- Front housing of a 16 A, 130 V plug: shields three pins and sets polarity. 200,000 a year.
- Datum: joint with the rear grip, z = 0; mouth at z = 39.5; key at 270°.
- Socket: shroud 42.9–43.5 mm outside, ≥37.9 inside, 37 deep; key 6 × 3.5.
- Pins: 7 mm at 210°, 5 mm at 330° and 90°, on a 17.5 circle. Shoulders at z = -0.5; 8.8 mm barrels behind. 100 N either way.
- Terminal cover: seats at z = -12, with a central 2.9 mm tapping screw.
- Grip: bore 44.4 to z = -7, then 39.6 over a 36 × 2 O-ring. Ledges at 90° and 270°, inner radius 20.3, rear faces z = -3.3. Locks after 35°.
- Grip's catch: at 33°, inner radius 20.3, its face at y = 11.3. A screwdriver along x at y = 8, z = -3.5 must release it.
- 150 N pull, 4 N m; splashes, -25 to +40 °C, 850 °C glow wire.

The part must insulate, lock and flex, so I injection mould it in flame-retardant PA6.

- **Shroud:** its wall runs from 2.8 mm at the root to about 2.2 at the mouth. The outside has only 0.25 mm of draft a side, which leaves 43.0 mm at the mouth, 0.1 over the lower limit. With 0.32 mm a side the mouth would be 42.86 mm, 0.04 under it.
- **Pin seats:** a 3 mm floor takes withdrawal. Behind it, 8.72 mm seats grip the barrels by 0.08 mm, which stops rattle.
- **Bayonet:** three lugs, 11 mm wide, reach a radius of 21.95. Two go under the ledges; the third prevents wrong assembly.
- **O-ring:** a groove of radius 18.25 leaves 1.55 mm for the 2 mm cord, a 22% squeeze.
- **Latch:** a moulded leaf saves a spring. It is 19.7 mm long and 2.5 thick. The recess floor stops its tip after 2.2 mm. The screwdriver presses 17 mm from the root, so the strain there is 3 × 2.5 × 2.2 / (17 × (3 × 19.7 - 17)) = 2.3%.

Side splits form lugs, latch and groove. The sockets open rearwards, so the core draws straight out.

The part in CadQuery (millimetres):

```python
"""Front body."""

import cadquery as cq
from math import cos, radians, sin, sqrt, tan

DRAFT = 0.6
SHROUD_R, SHROUD_BORE_R, SHROUD_DEPTH = 43.5 / 2, 37.9 / 2, 37
KEY_W, KEY_H, KEY_L = 6, 3.5, 9
PIN_CIRCLE_R, EARTH_ANGLE = 17.5 / 2, 210
LIVE_D = 5
EARTH_D = 7
FLANGE_R, FLANGE_T = 24.5, 2.5
FLOOR_Z, MOUTH_Z = FLANGE_T, FLANGE_T + SHROUD_DEPTH
KEY_TAIL_W, KEY_TAIL_L = 3.5, 11.5
LUG_W, LUG_REACH = 6.5, 28
FLOOR_T, SOCKET_R, SEAT_L, PRESS = 3, 5.9, 4.5, 0.08
HUB_R, POST_R, POST_H, PILOT_D = 4, 2.9, 1.5, 2.3
SPIGOT_R, SPIGOT_BORE_R, SPIGOT_L = 20.1, 16.7, 12
BAYONETS = (90, 270, 180)
BAYONET_W = 11
BAYONET_Z = -3.4
BAYONET_T = 3
BELL_BORE_R = 22.2
BAYONET_END_Z = -7
PLAY = 0.1
LATCH_ROOT_X, LATCH_ROOT_Y, LATCH_X, LATCH_TIP_Y, LATCH_T, LATCH_W = 17.9, -9, 18.9, 10.7, 2.5, 5
LATCH_TRAVEL = 2.2
LATCH_HOOK = 0.3
LATCH_Z = BAYONET_END_Z / 2
RING_Z = -9.5
GROOVE_R = 18.25
GROOVE_W = 2.7
RING_SEAT_R = 19.8
BARREL_D = 8.8


def polar(r, angle):
    return r * cos(radians(angle)), r * sin(radians(angle))


TERMINALS = [polar(PIN_CIRCLE_R, EARTH_ANGLE + turn) for turn in (0, 120, 240)]


def outline(*corners):
    """A sketch through corners (r, z), or (r, z, radius) where one is rounded."""
    points = [c[:2] for c in corners]
    sketch = cq.Sketch().polygon(points + points[:1])
    for r, z, radius in (c for c in corners if len(c) == 3):
        sketch = sketch.vertices(cq.selectors.NearestToPointSelector((r, z, 0))).fillet(radius).reset()
    return sketch


back, land_r = FLOOR_Z - FLOOR_T, RING_SEAT_R - 0.15
groove_front, groove_back = RING_Z + GROOVE_W / 2, RING_Z - GROOVE_W / 2
body = cq.Workplane("XZ").placeSketch(outline(
    (0, FLOOR_Z), (SHROUD_BORE_R, FLOOR_Z, 0.5), (SHROUD_BORE_R + 0.33, MOUTH_Z, 0.3),
    (SHROUD_R - 0.25, MOUTH_Z, 0.5), (SHROUD_R, FLANGE_T, 0.3), (FLANGE_R - 0.1, FLANGE_T, 0.7),
    (FLANGE_R, 0), (SPIGOT_R, 0), (SPIGOT_R, BAYONET_END_Z + 0.6), (land_r, BAYONET_END_Z + 0.1),
    (land_r, groove_front), (GROOVE_R, groove_front, 0.3), (GROOVE_R, groove_back, 0.3), (land_r, groove_back),
    (land_r, -SPIGOT_L, 0.5), (SPIGOT_BORE_R, -SPIGOT_L), (SPIGOT_BORE_R - 0.15, back, 0.8), (0, back))).revolve()

# Key, with a narrower tail
for width, length in ((KEY_W, KEY_L), (KEY_TAIL_W, KEY_TAIL_L)):
    key = (
        cq.Workplane("XY", origin=(0, -SHROUD_R - KEY_H, MOUTH_Z - length))
        .box(width, KEY_H + 1.5, length, centered=(True, False, False))
        .edges("|Z and <Y").fillet(0.42 * width)
    )
    body = body.union(key)

# The key is cored from below
core = (
    cq.Workplane("XZ", origin=(0, -SHROUD_R, MOUTH_Z - KEY_L / 2 - 0.5))
    .slot2D(KEY_L - 2.5, 1.8, 90)
    .extrude(KEY_H + 1, taper=-1)
)
body = body.cut(core)

# Lug under the flange
lug = (
    cq.Workplane("XY", origin=(0, -LUG_REACH, 0))
    .box(LUG_W, LUG_REACH - SHROUD_R, FLANGE_T, centered=(True, False, False))
    .edges("|Z").fillet(1.3)
    .faces(">Z").edges().fillet(0.5)
)
body = body.union(lug)

# Bayonet lugs, each with a lead-in
side, low = BAYONET_W / 2, BAYONET_Z - BAYONET_T
bayonet = (
    cq.Workplane("YZ", origin=(GROOVE_R, 0, 0))
    .polyline([(-side, low), (side, low), (side, BAYONET_Z), (2 - side, BAYONET_Z), (-side, BAYONET_Z - 0.7)])
    .close()
    .extrude(FLANGE_R - GROOVE_R)
    .intersect(cq.Workplane("XY").circle(BELL_BORE_R - 0.25).extrude(-SPIGOT_L))
)
for angle in BAYONETS:
    body = body.union(bayonet.rotate((0, 0, 0), (0, 0, 1), angle))

# Latch in a closed recess, whose floor stops it when it is pressed
root_x, stop_x = LATCH_ROOT_X - LATCH_T, LATCH_X - LATCH_T - LATCH_TRAVEL
wall_r, wall_x = SPIGOT_BORE_R + 0.5, stop_x - 1.6
wall_y = sqrt(wall_r**2 - wall_x**2)
wall = (
    cq.Workplane("XY", origin=(0, 0, back))
    .moveTo(wall_x, -wall_y)
    .threePointArc((wall_r, 0), (wall_x, wall_y))
    .close()
    .extrude(BAYONET_END_Z - 1, taper=DRAFT)
)
block = (
    cq.Workplane("XY", origin=(root_x, 0, BAYONET_END_Z))
    .box(2 * LATCH_T, LATCH_TIP_Y + 1, -BAYONET_END_Z, centered=False)
)
recess = cq.Workplane("XY").placeSketch(outline(
    (FLANGE_R, LATCH_ROOT_Y - 1), (LATCH_ROOT_X, LATCH_ROOT_Y - 1), (LATCH_ROOT_X, LATCH_ROOT_Y), (LATCH_X, LATCH_TIP_Y),
    (LATCH_X - LATCH_T, LATCH_TIP_Y - LATCH_HOOK), (root_x, LATCH_ROOT_Y, 0.45), (root_x - 1, LATCH_ROOT_Y, 0.45),
    (stop_x, LATCH_TIP_Y), (stop_x - 0.5, FLANGE_R), (FLANGE_R, FLANGE_R))).extrude(BAYONET_END_Z)
body = body.union(wall).union(block).cut(recess)

latch_origin = (root_x - 0.5, LATCH_ROOT_Y, LATCH_Z)
root_w, tip_w = LATCH_W / 2, LATCH_W / 2 - FLANGE_R * tan(radians(DRAFT))
latch = (
    cq.Workplane("YZ", origin=latch_origin)
    .polyline([(0, -root_w), (FLANGE_R, -tip_w), (FLANGE_R, tip_w), (0, root_w)])
    .close()
    .extrude(2 * LATCH_T)
)
gaps = (
    cq.Workplane("YZ", origin=latch_origin)
    .rect(FLANGE_R, -BAYONET_END_Z, centered=(False, True))
    .extrude(2 * LATCH_T)
    .cut(latch)
)
body = body.cut(gaps)

# Sockets for the pins' barrels, round a boss for the cover's screw
hub = cq.Workplane("XY", origin=(0, 0, back)).circle(HUB_R).extrude(-SPIGOT_L - back, taper=DRAFT)
sockets = (
    cq.Workplane("XY", origin=(0, 0, back))
    .pushPoints(TERMINALS)
    .circle(SOCKET_R)
    .extrude(-SPIGOT_L - back, taper=DRAFT)
)
post = cq.Workplane("XY", origin=(0, 0, -SPIGOT_L - POST_H)).circle(POST_R).extrude(POST_H)
pilot = cq.Solid.makeCone(
    PILOT_D / 2 + 0.05, PILOT_D / 2 - 0.08, SPIGOT_L + POST_H + back, pnt=cq.Vector(0, 0, -SPIGOT_L - POST_H))
body = body.union(hub.union(sockets)).union(post).cut(cq.Workplane(obj=pilot))

seat_r, mouth_r = (BARREL_D - PRESS) / 2, BARREL_D / 2 + PLAY
for (x, y), d in zip(TERMINALS, (EARTH_D, LIVE_D, LIVE_D)):
    r = d / 2 + PLAY
    bore = (
        cq.Workplane("XZ", origin=(x, y, 0))
        .polyline([
            (0, FLOOR_Z), (r - 0.03, FLOOR_Z), (r, back + 0.25), (r + 0.25, back), (seat_r, back), (seat_r, back - SEAT_L),
            (mouth_r - 0.06, back - SEAT_L - 0.5), (mouth_r, -SPIGOT_L), (0, -SPIGOT_L)])
        .close()
        .revolve()
    )
    body = body.cut(bore)

result = body
```
